A separator's feed falls into a narrow trough, and this weir must spread it evenly over the machine's full width of 2,480 mm between two end walls. It stands on a shelf of stainless steel 304 that slopes at 10° toward the drum; taking its foot as datum, the trough's back plate is 37 mm upstream at the foot and 187 mm upstream from 120 mm up, and the trough's rim is 269 mm up. It meets up to 160 m³/h of abrasive slurry, must let the trough drain when the feed stops, and is wanted 60 times a year.

An even spill needs a level crest that stays straight over 2.5 m. I use one 5 mm mild steel sheet, 152 mm high, with its top edge bent 40 mm upstream. The fold stiffens the crest and gives the slurry a smooth edge to run over.

At 160 m³/h the stream over the crest is about 46 mm deep (Q = 1.84 × L × h^1.5). That leaves some 70 mm below the trough's rim. The slurry pushes with roughly 230 N per metre, which a 5 mm sheet welded at foot and ends carries at under 5 MPa.

Three 20 mm holes, at the middle and 800 mm either side, drain the trough. Their centres are 20 mm above the foot, clear of the weld, so about 10 mm of slurry stays behind.

The sheet is laser cut with its holes, bent once at 8 mm inside radius, welded in and painted. The seam along the foot joins mild steel to the stainless shelf, so it takes 309L filler.

The part in OpenSCAD (millimetres):

```openscad
// Feed weir. The origin is at the middle of its foot; y points up, z along the weir and -x upstream.

$fn = 96;

function polar(r, angle, about = [0, 0]) = about + r * [cos(angle), sin(angle)];

SHEET = 5;
AXIS_Z = 1175;
DRUM_R = 525;
TANK_Y = 1240;
BEND_R = 8;
PAN_GAP = 40;
CREST = 62;
PAN_FLAT = 45;
SHELF_SLOPE = 10;
FEED_WEIR_X = -690;
FEED_WEIR_Z = 1130;
STIFFENER = 40;
DRAIN_D = 20;
DRAIN_YS = [-800, 0, 800];

function slope_to(point, slope, x) = [x, point[1] - (x - point[0]) * tan(slope)];

// The weir stands on the sloping shelf that runs back from the pan's crest
PAN_CREST = polar(-PAN_FLAT, -CREST, polar(DRUM_R + PAN_GAP + SHEET / 2, -CREST - 90, [0, AXIS_Z]));
FEED_WEIR_FOOT = slope_to(PAN_CREST, SHELF_SLOPE, FEED_WEIR_X - SHEET / 2)[1] + SHEET / 2 / cos(SHELF_SLOPE);
HEIGHT = FEED_WEIR_Z - FEED_WEIR_FOOT;

t = SHEET / 2;

module weir() {
    // Bend: inside and outside radii
    bend = [-t - BEND_R, HEIGHT - t - BEND_R];
    step = 360 / $fn;

    linear_extrude(height = 2 * TANK_Y, center = true)
        polygon(concat(
            [[-t, 0], [t, 0]],
            [for (a = [0 : step : 90]) polar(BEND_R + SHEET, a, bend)],
            [[-STIFFENER, HEIGHT + t], [-STIFFENER, HEIGHT - t]],
            [for (a = [0 : step : 90]) polar(BEND_R, 90 - a, bend)]
        ));
}

// Drain holes
module drains() {
    for (y = DRAIN_YS)
        translate([-SHEET, DRAIN_D, y])
            rotate([0, 90, 0])
                cylinder(d = DRAIN_D, h = 2 * SHEET);
}

difference() {
    weir();
    drains();
}
```
